Three small servo motors in a robot arm each hang on a plate like this, which must let the motor shift along the line to its driven pulley so that the belt can be tensioned. From the motor's axis, with x toward that pulley, the motor has a 30 mm pilot 2.5 mm high and four M4 clearance holes at 45° on a 46 mm circle, and its body is 40 mm square; the casting has M4 threads at x ±12, y ±26, of which one position uses only the two at +12, in a bed 48 mm along x and 69 mm along y. The belt pulls with about 70 N at peak torque, and 3,600 plates are needed a year.

This is a flat part with holes, so it is laser-cut from 4 mm S235, then tapped in a jig and zinc plated. The motor's screws come from the motor's side, so the plate carries the threads; 4 mm of steel gives an M4 between five and six turns.

The blank is 42 × 66 mm. Its length puts the fixing slots at y ±26, outside the 40 mm motor body, where a key can reach them. Each slot is 4.5 mm wide with 3 mm between its end centres, so the motor moves 1.5 mm either way from the middle. The blank then sweeps 45 mm of the bed's 48.

The pilot hole is 30.3 mm, and the 2.5 mm spigot stays inside the plate's thickness. Friction under the screws holds the tension: even two M4 screws at 2 kN and 0.15 hold 600 N against 70.

CAD program (build123d, mm):

```python
"""Small motor plate."""

from functools import cache
from math import cos, radians, sin, tan
from typing import NamedTuple
from build123d import *

X, Y, Z = Vector(1, 0, 0), Vector(0, 1, 0), Vector(0, 0, 1)
LEFT, RIGHT = 1, -1
SIDES = (LEFT, RIGHT)


def polar(radius, angle, centre=(0, 0)):
    return centre[0] + radius * cos(radians(angle)), centre[1] + radius * sin(radians(angle))


def bolt_circle(diameter, count, start=0, centre=(0, 0)):
    return [polar(diameter / 2, start + k * 360 / count, centre) for k in range(count)]


def mirrored(*points):
    """Each point, and its twin on the other side of the first coordinate's zero."""
    return [(side * a, b) for a, b in points for side in SIDES]


def on_z(z, points):
    return [Vector(x, y, z) for x, y in points]


def facing(way, origin=(0, 0, 0)):
    """The plane through origin that looks along way."""
    return Plane(origin, x_dir=X if abs(way.X) < 1e-9 else Y, z_dir=way)


LEAD_IN = 0.5
PITCH = {3: 0.5, 4: 0.7, 5: 0.8, 6: 1, 8: 1.25, 10: 1}
CLEARANCE = {3: 3.4, 4: 4.5, 5: 5.5, 6: 6.6, 8: 9}
JIG_POINT = 118


class Motor(NamedTuple):
    """200 V servo motor with brake and absolute encoder: flange face on z = 0, shaft toward +z, sockets toward +y."""

    watts: int
    square: float
    pilot: float
    circle: float
    screw: int
    flange: float
    shaft: float
    shaft_length: float
    shoulder: float
    stator: float
    brake: float
    encoder: float
    torque: float
    amps: float
    grams: int

    @property
    def holes(self):
        return bolt_circle(self.circle, 4, 45)

    @property
    def length(self):
        return self.stator + self.brake + self.encoder

    @property
    def spigot(self):
        return 3 if self.square > 40 else 2.5

    @property
    def power_socket(self):
        return Vector(0, self.square / 2 + 4, -20)

    @property
    def encoder_socket(self):
        return Vector(0, self.square / 2 + 4, 10 - self.length)


MOTOR_100 = Motor(100, 40, 30, 46, 4, 5, 8, 15.8, 7, 40, 20, 18, 0.32, 0.9, 650)
PLATE = 4
SLOT_TRAVEL = 3
PLATE_SLOTS = mirrored((12, 26), (12, -26))  # x toward the driven pulley


def outline(*corners):
    """A polygon through (x, y) or (x, y, corner radius)."""
    with BuildSketch() as sketch:
        Polygon(*[corner[:2] for corner in corners], align=None)
        for x, y, *radius in corners:
            if radius:
                fillet(sketch.vertices().sort_by_distance((x, y, 0))[0], radius[0])
    return sketch.sketch


def oblong(x0, x1, y0, y1, radius=0):
    return outline(*[(x, y, radius) if radius else (x, y) for x, y in ((x0, y0), (x1, y0), (x1, y1), (x0, y1))])


def centred(width, height, radius=0, centre=(0, 0)):
    return oblong(centre[0] - width / 2, centre[0] + width / 2, centre[1] - height / 2, centre[1] + height / 2, radius)


def disc(radius, centre=(0, 0)):
    with BuildSketch() as sketch:
        with Locations(centre):
            Circle(radius)
    return sketch.sketch


def slot(length, width, angle=0):
    with BuildSketch() as sketch:
        SlotOverall(length, width, rotation=angle)
    return sketch.sketch


def arc_slot(radius, start, end, width):
    with BuildSketch() as sketch:
        with BuildLine(mode=Mode.PRIVATE):
            middle = CenterArc((0, 0), radius, start, end - start)
        SlotArc(middle, width)
    return sketch.sketch


def prism(sketch, start, end, plane=Plane.XY, taper=0):
    """The sketch on a plane, from start to end along its normal."""
    with BuildPart() as part:
        extrude(sketch, end - start, taper=taper)
    return plane.offset(start) * part.part


def rod(diameter, start, end, plane=Plane.XY, centre=(0, 0), taper=0):
    return prism(disc(diameter / 2, centre), start, end, plane, taper)


def turned(*corners):
    """A half section (radius, z) revolved about z."""
    with BuildPart() as part:
        revolve(Plane.XZ * outline(*corners), Axis.Z)
    return part.part


class Cut(NamedTuple):
    """A machined feature. It opens toward way, goes depth below its points and clears the metal to above over them."""

    kind: str
    name: str
    way: Vector
    points: list
    size: float | tuple
    depth: float = 0
    above: float = 0
    point: float = 140
    pitch: float = 0


def tapped(name, way, points, thread, depth, above=0, pitch=0):
    return Cut("tap", name, way, points, thread, depth, above, pitch=pitch or PITCH[thread])


def pilot_hole(feature):
    """Diameter and full depth of the drill that makes or starts a hole."""
    if feature.kind == "tap":
        return round(feature.size - feature.pitch, 1), feature.depth + 2 * feature.pitch
    if feature.kind == "ream":
        return round(feature.size - 0.2, 1), feature.depth + (0.05 if feature.point == JIG_POINT else 1)
    return feature.size, feature.depth


def removed(feature):
    """The room that one copy of a feature takes, about its own point."""
    if feature.kind in ("face", "pocket"):
        return prism(centred(*feature.size), 0, feature.above)
    if feature.kind == "groove":
        return prism(arc_slot(*feature.size.track, feature.size.groove), -feature.depth, feature.above)
    if feature.kind in ("line", "back"):
        return rod(feature.size[0], -feature.depth, 0)
    if feature.kind == "key":
        return prism(slot(*feature.size[::-1], 90), -feature.depth, feature.above)
    if feature.kind == "bed":
        rim, stop, screws = feature.size
        box = rim.bounding_box()
        return facing(feature.way).location.inverse() * plate(oblong(box.min.X - 1, box.max.X + 1, box.min.Y - 1, box.max.Y + 1), -feature.above, (stop, screws))
    radius, floor, top = feature.size / 2, -feature.depth, feature.above
    if feature.kind in ("recess", "spot"):
        return rod(feature.size, floor, top)
    if feature.kind in ("seat", "mouth"):
        return turned((0, floor), (radius, floor), (radius, -LEAD_IN), (radius + LEAD_IN, 0), (0, 0))
    drill, depth = pilot_hole(feature)
    step = [(drill / 2, floor), (radius, floor)] if feature.kind != "drill" else []
    return turned((0, -depth - drill / 2 / tan(radians(feature.point / 2))), (drill / 2, -depth), *step, (radius, top), (0, top))


def machine(features):
    rooms = [(feature, removed(feature)) for feature in features]
    add([room.moved(facing(feature.way, point).location) for feature, room in rooms for point in feature.points], mode=Mode.SUBTRACT)


def plate(sketch, sheet, *holes):
    """A flat blank with holes, each (diameter, points)."""
    with BuildPart() as part:
        with BuildSketch():
            add(sketch)
            for diameter, points in holes:
                with Locations(*points):
                    Circle(diameter / 2, mode=Mode.SUBTRACT)
        extrude(amount=sheet)
    return part.part


def motor_threads(motor, sheet):
    return [tapped("motor", Z, on_z(sheet, motor.holes), motor.screw, sheet + 2)]


def motor_plate(sketch, sheet, motor, slots):
    """The motor hangs under it; it slides on its slots to tension the belt."""
    with BuildPart() as part:
        with BuildSketch():
            add(sketch)
            Circle(motor.pilot / 2 + 0.15, mode=Mode.SUBTRACT)
            with Locations(*slots):
                SlotCenterToCenter(SLOT_TRAVEL, CLEARANCE[motor.screw], mode=Mode.SUBTRACT)
        extrude(amount=sheet)
        machine(motor_threads(motor, sheet))
    return part.part


@cache
def make_small_motor_plate():
    return motor_plate(centred(42, 66, 6), PLATE, MOTOR_100, PLATE_SLOTS)


result = make_small_motor_plate()
```
